The canopy of a small drone has an opening in each sloping side, and this panel closes it against rain and rotor wash. One design should serve left and right, whose openings are mirror images; 100 a year.

In the plane of the slope, the recess has its corners at (1, 4), (90, 4), (96, 71) and (4, 71), with 0.3 mm more all round. Its floor lies 0.6 mm below the canopy's skin. The opening's edge runs 4 mm inside those corners' outline.

Behind the floor stand four bosses, 7 mm across and 7 deep, at (6, 9), (85.5, 9), (90.5, 66) and (8.5, 66). They have 1.8 mm holes for 2.2 mm tapping screws. The panel is also bonded to the floor. There is no load beyond air and handling.

Left and right are mirror images, so a panel that is the same on both faces can simply be turned over. That settles the shape: a flat 1.5 mm sheet with a raised field 0.5 mm high on each side, 2.5 mm thick in the middle.

A sheet cut flat can't have those fields, and 100 a year don't pay for a mould, so it is printed in black PA12 powder and needs no paint.

The field begins 9 mm inside the edge. On the inner face it drops into the opening and passes the 7 mm bosses by about 2 mm. The plain border lies on the recess floor, where it is bonded. Four 2.5 mm holes let the screws through. The corners are rounded by 0.8 mm. In the 0.6 mm recess the border stands 0.9 mm proud of the skin.

The part in build123d (millimetres):

```python
"""Side panel. Its raised field is on both faces, so that it fits either side."""

from build123d import *

PANEL_T = 1.5
SIDE_PANEL = [(1, 4), (90, 4), (96, 71), (4, 71)]
PANEL_SCREWS, PANEL_BORDER, PANEL_FIELD = [(6, 9), (85.5, 9), (90.5, 66), (8.5, 66)], 9, 0.5
FROM_BASE = (Align.CENTER, Align.CENTER, Align.MIN)


def polygon(points, plane=Plane.XY, inset=0):
    with BuildSketch(plane) as sketch:
        with BuildLine():
            Polyline(*points, close=True)
        make_face()
        if inset:
            offset(amount=-inset, kind=Kind.INTERSECTION)
    return sketch.sketch


def make_panel(outline):
    with BuildPart() as panel:
        with BuildSketch() as flat:
            add(polygon(outline))
            fillet(flat.vertices(), 0.8)
        extrude(amount=PANEL_T, dir=(0, 0, 1))
    return panel.part


with BuildPart() as panel:
    add(make_panel(SIDE_PANEL))
    extrude(polygon(SIDE_PANEL, Plane.XY.offset(PANEL_T / 2), PANEL_BORDER), amount=PANEL_T / 2 + PANEL_FIELD, both=True)
    with Locations(PANEL_SCREWS):
        Cylinder(1.25, PANEL_T, align=FROM_BASE, mode=Mode.SUBTRACT)

result = panel.part
```
